First gear of a micro servo, carried by the motor's shaft. 200,000 a year.

- The shaft is 1.0 mm across and ends 2.4 mm above the motor's front face. Round it the motor's fixed nose, 4 mm across, stands 0.6 mm above that face.
- It drives a 30-tooth brass wheel of module 0.3, 20 degrees, profile shift -0.55, teeth thinned by 0.04 mm. The wheel's axis is 5.55 mm away and its face lies 0.95 to 1.75 mm above the motor's front face.
- The motor reaches 23,000 rpm and gives 3.1 mN m at stall, in both directions.
- The gear must not slip or creep along the shaft. It runs in grease, in a sealed case.

The centre distance fixes the count: 2 x 5.55 / 0.3 = 37 teeth in all, so 7 here. A shift of +0.55 cancels the wheel's and removes most of the undercut that 7 teeth would have. I take 0.15 module off the tips to keep a land on them, which gives 2.94 mm across.

The tooth load at stall is only 3.1 / 1.05 = 3 N, so free-cutting brass is strong enough and needs no hardening. It is turned, reamed and then hobbed.

The bore is 0.985 mm, a 0.015 mm press on the shaft, with 0.35 mm of metal left under the tooth roots. The mesh needs 0.8 mm of length; I make the pinion 1.5 mm long so that the press fit has more to hold on. Flush with the shaft's end, it starts 0.9 mm above the motor's front face, so it clears the nose by 0.3 mm, and covers the wheel's whole face. Small chamfers break both ends.

The part in CadQuery (millimetres):

```python
"""Motor pinion. z = 0 is its lower end, 0.9 mm above the motor's front face."""

import math
import cadquery as cq

PRESSURE_ANGLE, PINION_SHIFT = 20, 0.55
PINION_BACKLASH = 0.02
TOPPING = 0.15  # modules taken off a pinion's tips to keep a land
PRESS = 0.02
MOTOR_PRESS = 0.015
BREAK = 0.1
MOTOR_SHAFT_D = 1


def polar(radius, degrees):
    return radius * math.cos(math.radians(degrees)), radius * math.sin(math.radians(degrees))


def tooth_flank(module, teeth, shift, thinner, tip_d):
    """One flank of an involute tooth from root to tip, as radii and degrees from the tooth's middle."""
    angle = math.radians(PRESSURE_ANGLE)
    base = module * teeth / 2 * math.cos(angle)
    root = module * (teeth - 2.5 + 2 * shift) / 2
    tip = tip_d / 2
    involute = lambda a: math.tan(a) - a
    half = (math.pi / 2 + 2 * shift * math.tan(angle) - thinner / module) / teeth + involute(angle)
    radii = [root, base, (base + tip) / 2, tip]
    return [(r, math.degrees(half - involute(math.acos(min(base / r, 1))))) for r in radii]


def toothed(teeth, flank, length):
    """A spur gear, with a tooth on +x."""
    pitch, root, tip = 360 / teeth, flank[0][0], flank[-1][0]
    gear = cq.Workplane("XY").moveTo(*polar(root, -flank[0][1]))
    for middle in (k * pitch for k in range(teeth)):
        rising = [polar(r, middle - half) for r, half in flank]
        falling = [polar(r, middle + half) for r, half in reversed(flank)]
        gear = (
            gear.lineTo(*rising[1])
            .threePointArc(rising[2], rising[3])
            .threePointArc(polar(tip, middle), falling[0])
            .threePointArc(falling[1], falling[2])
            .lineTo(*falling[3])
            .threePointArc(polar(root, middle + pitch / 2), polar(root, middle + pitch - flank[0][1]))
        )
    return gear.close().extrude(length)


module, teeth = 0.3, 7
bore, length = MOTOR_SHAFT_D - MOTOR_PRESS, 1.5
tip_diameter = module * (teeth + 2 + 2 * PINION_SHIFT - 2 * TOPPING)
tip = tip_diameter / 2

# the turned blank
blank = (
    cq.Workplane("XZ")
    .polyline([
        (bore / 2, 0),
        (tip - BREAK, 0),
        (tip, BREAK),
        (tip, length - BREAK),
        (tip - BREAK, length),
        (bore / 2, length),
    ])
    .close()
    .revolve(360, (0, 0, 0), (0, 1, 0))
)

past_tip = tip_diameter + PRESS
flank = tooth_flank(module, teeth, PINION_SHIFT, PINION_BACKLASH, past_tip)

result = blank.intersect(toothed(teeth, flank, length))
```
